This plate ties two driven rods together and carries half of a 3 kg load. Datum: inner face, midway between the rods; x toward the slide's body, z up, front at -y.

- Rods at y ±20, z 0: 7.98 mm spigots, 9.47 mm shoulders on the inner face, ends at x -13. M8 × 0.75 nuts, 11 across flats, 3 high. Bushings already fix the rods' pitch.
- M8 × 0.75 stopper from inside at y 0, z 3, with the same nut outside.
- Load on top at z 15, x -6.5: M6 at y ±35.5; at y ±12, 7 mm centring sleeves, or M3 bolts for a tool hung below.
- Flat tools on the outer face, x -13: M4 at y ±28.5, z 8.
- A bar on the front face, y -42: M3 at x -9, z -7.5.
- Machine bed at z -17.5.
- Stops pull with 0.26 kN a rod.
- 1,200 a year.

The plate is a block with holes from four sides, so it is milled from 6061-T6 flat bar and black anodised. It measures 13.5 × 84 × 30 mm and runs 2.5 mm above the bed.

Two round seats would fight the bushings over the rods' pitch. Only the front seat is round; the rear one is a slot with 0.1 mm of float each way. M4 set screws from above, 3.5 mm from the inner face, then take up the play. The seats' inner edges are broken by only 0.2 mm, which leaves each rod's shoulder at least 13 mm² to bear on.

Recesses 17 mm across sink the nuts, 4 mm deep at the rods and 5 mm at the stopper, so a socket still fits round the nuts. In a 13 mm plate the rods would end level with the outer face, and at ±0.2 mm on each length (ISO 2768-m) they could stand 0.4 mm proud and keep a flat tool off its seat. The plate is therefore 13.5 mm thick, which leaves the rods at least 0.1 mm below the face; the load's holes on top stay at x -6.5. Flat tools thus seat at x -13.5, 0.5 mm further out than the brief has it, and their designer is asked to allow for that.

On top, two 7 H7 counterbores, 5 mm deep, locate the centring sleeves, with 3.6 mm holes right through for the bolts. The front face also has a 3 mm blind hole.

The part in FreeCAD (millimetres):

```python
"""End plate A."""

import FreeCAD as App
import Part
from FreeCAD import Vector

ROD_PITCH = 40
ROD_Y = (-ROD_PITCH / 2, ROD_PITCH / 2)
PITCH = {2.5: 0.45, 3: 0.5, 4: 0.7, 5: 0.8, 6: 1.0, 8: 0.75, 10: 1.0}  # M8 and M10 are fine threads
BREAK = 0.3  # chamfer on edges and on the mouths of holes
LEAD_IN = 0.5
SCREW_D = 3
STOP_RISE = 3  # absorbers and stoppers lie this far above the rods
PLATE_T, PLATE_W, PLATE_H = 13.5, 84, 30  # the rods end 13 mm from the inner face, clear of a flat tool
LOAD_X = 6.5  # from the inner face: the load's tapped holes, sleeves and bolts
TABLE_Y, TABLE_THREAD = 35.5, 6  # tapped holes for the load
TABLE_THREAD_DEPTH, TABLE_DRILL_DEPTH = 10, 13
BOLT_Y, BOLT_CLEAR = 12, 3.6  # M3 bolts hang a tool under a plate that overhangs the machine's bed
BOLT_SINK_D = 7
BOLT_SINK_DEPTH = 6
SLEEVE_SEAT_DEPTH, SLEEVE_SEAT_DRILL = 5, 6.8
FACE_Y, FACE_RISE, FACE_THREAD = 28.5, 8, 4
SET_SCREW_D, SET_SCREW_X = 4, 3.5  # from the inner face
SEAT_FLOAT = 0.1  # each way: the rear rod's seat is a slot, so that the bushings alone set the rods' pitch
SEAT_EDGE = 0.2  # a small chamfer leaves the rod's shoulder 13 mm2 to bear on
RECESS_D = 17  # for a nut and its 11 mm socket wrench; nuts and rods lie below the outer face
ROD_RECESS_DEPTH, STOPPER_RECESS_DEPTH = 4, 5
PIN_HOLE_D, PIN_HOLE_X, PIN_HOLE_RISE = 3, 10, 6.5
PIN_HOLE_DEPTH = 3
BAR_THREAD_DEPTH, BAR_DRILL_DEPTH = 6, 8
STOPPER_THREAD = 8
SPIGOT_D = 8
BAR_DROP = 7.5  # its screws lie this far below the rods
BAR_SCREW_X = 9
UP = Vector(0, 0, 1)
FRONT = Vector(0, -1, 0)
SIDES = (-1, 1)


def hole(facing, point, d, depth):
    """A cutter for a hole in a face that looks along `facing`."""
    return Part.makeCylinder(d / 2, depth, point, facing * -1)


def plain_hole(facing, point, d, depth, edge=BREAK):
    mouth = Part.makeCone(d / 2 + edge, d / 2, edge, point, facing * -1)
    return [hole(facing, point, d, depth), mouth]


def tapped_hole(facing, point, d, thread_depth, drill_depth=None, edge=BREAK):
    cutters = plain_hole(facing, point, d, thread_depth, edge)
    if drill_depth:
        cutters.append(hole(facing, point, d - PITCH[d], drill_depth))
    return cutters


def end_plate(side):
    """The plate without its sleeve seats. The origin lies on the inner face, midway between the rods; the plate reaches toward `side`."""
    inward, outward = Vector(-side, 0, 0), Vector(side, 0, 0)
    plate = Part.makeBox(PLATE_T, PLATE_W, PLATE_H,
                         Vector(min(0, side * PLATE_T), -PLATE_W / 2, -PLATE_H / 2))
    plate = plate.makeChamfer(BREAK, [e for e in plate.Edges if e.BoundBox.XLength < 0.01])

    # rod seats: the front one round, the rear one a slot
    plate = plate.cut(plain_hole(inward, Vector(0, ROD_Y[0], 0), SPIGOT_D, PLATE_T, SEAT_EDGE))
    r = SPIGOT_D / 2
    y1, y2 = ROD_Y[1] - SEAT_FLOAT, ROD_Y[1] + SEAT_FLOAT
    slot = Part.Wire([
        Part.LineSegment(Vector(0, y1, -r), Vector(0, y2, -r)).toShape(),
        Part.Arc(Vector(0, y2, -r), Vector(0, y2 + r, 0), Vector(0, y2, r)).toShape(),
        Part.LineSegment(Vector(0, y2, r), Vector(0, y1, r)).toShape(),
        Part.Arc(Vector(0, y1, r), Vector(0, y1 - r, 0), Vector(0, y1, -r)).toShape(),
    ])
    plate = plate.cut(Part.Face(slot).extrude(outward * PLATE_T)).removeSplitter()
    slot_edges = [e for e in plate.Edges
                  if e.BoundBox.XLength < 0.01
                  and abs(e.CenterOfMass.x) < 0.01
                  and abs(e.CenterOfMass.y - ROD_Y[1]) < SPIGOT_D
                  and abs(e.CenterOfMass.z) < SPIGOT_D]
    plate = plate.makeChamfer(SEAT_EDGE, slot_edges)

    cutters = tapped_hole(inward, Vector(0, 0, STOP_RISE), STOPPER_THREAD, PLATE_T)
    # recesses for the nuts
    for y in ROD_Y:
        cutters.append(hole(outward, Vector(side * PLATE_T, y, 0), RECESS_D, ROD_RECESS_DEPTH))
    cutters.append(hole(outward, Vector(side * PLATE_T, 0, STOP_RISE), RECESS_D, STOPPER_RECESS_DEPTH))
    for s in SIDES:
        cutters += tapped_hole(inward, Vector(0, s * FACE_Y, FACE_RISE), FACE_THREAD, PLATE_T)
    for s in SIDES:
        cutters += tapped_hole(UP, Vector(side * LOAD_X, s * TABLE_Y, PLATE_H / 2),
                               TABLE_THREAD, TABLE_THREAD_DEPTH, TABLE_DRILL_DEPTH)
    for y in ROD_Y:
        cutters += tapped_hole(UP, Vector(side * SET_SCREW_X, y, PLATE_H / 2),
                               SET_SCREW_D, PLATE_H / 2, edge=LEAD_IN)
    for s in SIDES:
        cutters.append(hole(UP, Vector(side * LOAD_X, s * BOLT_Y, PLATE_H / 2), BOLT_CLEAR, PLATE_H))
    cutters += tapped_hole(FRONT, Vector(side * BAR_SCREW_X, -PLATE_W / 2, -BAR_DROP),
                           SCREW_D, BAR_THREAD_DEPTH, BAR_DRILL_DEPTH)
    cutters.append(hole(FRONT, Vector(side * PIN_HOLE_X, -PLATE_W / 2, PIN_HOLE_RISE),
                        PIN_HOLE_D, PIN_HOLE_DEPTH))
    for cutter in cutters:
        plate = plate.cut(cutter)
    return plate.removeSplitter()


plate = end_plate(-1)
for s in SIDES:
    seat = Vector(-LOAD_X, s * BOLT_Y, PLATE_H / 2)
    for cutter in plain_hole(UP, seat, BOLT_SINK_D, SLEEVE_SEAT_DEPTH):
        plate = plate.cut(cutter)
    plate = plate.cut(hole(UP, seat, SLEEVE_SEAT_DRILL, BOLT_SINK_DEPTH))

result = plate.removeSplitter()
Part.show(result)
```
